A swivelling fork under the nose of a robot vacuum needs its rolling element. The fork holds a 3 mm steel pin 12 mm above the floor, between cheeks 18.6 mm apart, and its roof comes within 12.9 mm of the pin's axis. The load is a newton or two on a level floor, and up to 21 N when the drive wheels have dropped off a threshold. Speed is 0.3 m/s, and the fork turns sharply, on wood that must not be marked. Hair winds round the pin, so the owner pulls pin and roller out together to clean them. We need 50,000 a year.

The pin's height fixes the radius at 12 mm. The tread is a barrel that falls to 10.5 at its ends, so the roller pivots on its middle and no edge scrapes when the fork swings round. PA6 is tough, and runs on the steel pin without a bush.

A solid barrel of this size would sink and cool slowly in its mould. It is therefore cored from both ends down to a 2 mm web, which leaves a rim 3 thick at the crown and a slim hub. The parting runs round the crown, where both halves draw freely. The bore is 3.25 over its middle 5.6 mm and widens toward the ends for the core pins. That middle carries the load: 21/(3 × 5.6) = 1.3 MPa. A width of 17.6 leaves 0.5 beside each cheek, enough for the gate's mark on the hub.

CAD program (CadQuery, mm):

```python
"""Caster roller. It is drawn upright: z is the pin's axis, and z = 0 the middle of its width."""

import math
import cadquery as cq

DRAFT, TAPER = 0.7, 0.6  # degrees, on walls and on core pins; the bore takes up the widening of its half width in the last 6 mm, at 0.9
PLAY = 0.25
CASTER_R = 12
CASTER_W = 17.6
CASTER_PIN = (3, 26)
SIDE = "XZ"


def tan(degrees):
    return math.tan(math.radians(degrees))


def pocket(outer, inner, mouth, floor):
    """A ring-shaped pocket around z, narrowing by the draft from mouth to floor."""
    inset = abs(mouth - floor) * tan(DRAFT)
    return (
        cq.Workplane(SIDE)
        .polyline([(inner, mouth), (outer, mouth), (outer - inset, floor), (inner + inset, floor)])
        .close()
        .revolve(360, (0, 0), (0, 1))
    )


half, bore = CASTER_W / 2, (CASTER_PIN[0] + PLAY) / 2
mouth = bore + half * tan(TAPER)
part = (
    cq.Workplane(SIDE)
    .moveTo(CASTER_R - 1.5, -half)
    .threePointArc((CASTER_R, 0), (CASTER_R - 1.5, half))
    .lineTo(mouth, half)
    .lineTo(bore, 2.8)
    .lineTo(bore, -2.8)
    .lineTo(mouth, -half)
    .close()
    .revolve(360, (0, 0), (0, 1))
)
for side in (1, -1):
    part = part.cut(pocket(CASTER_R - 3, CASTER_PIN[0] / 2 + 1.9, side * half, side))

result = part
```
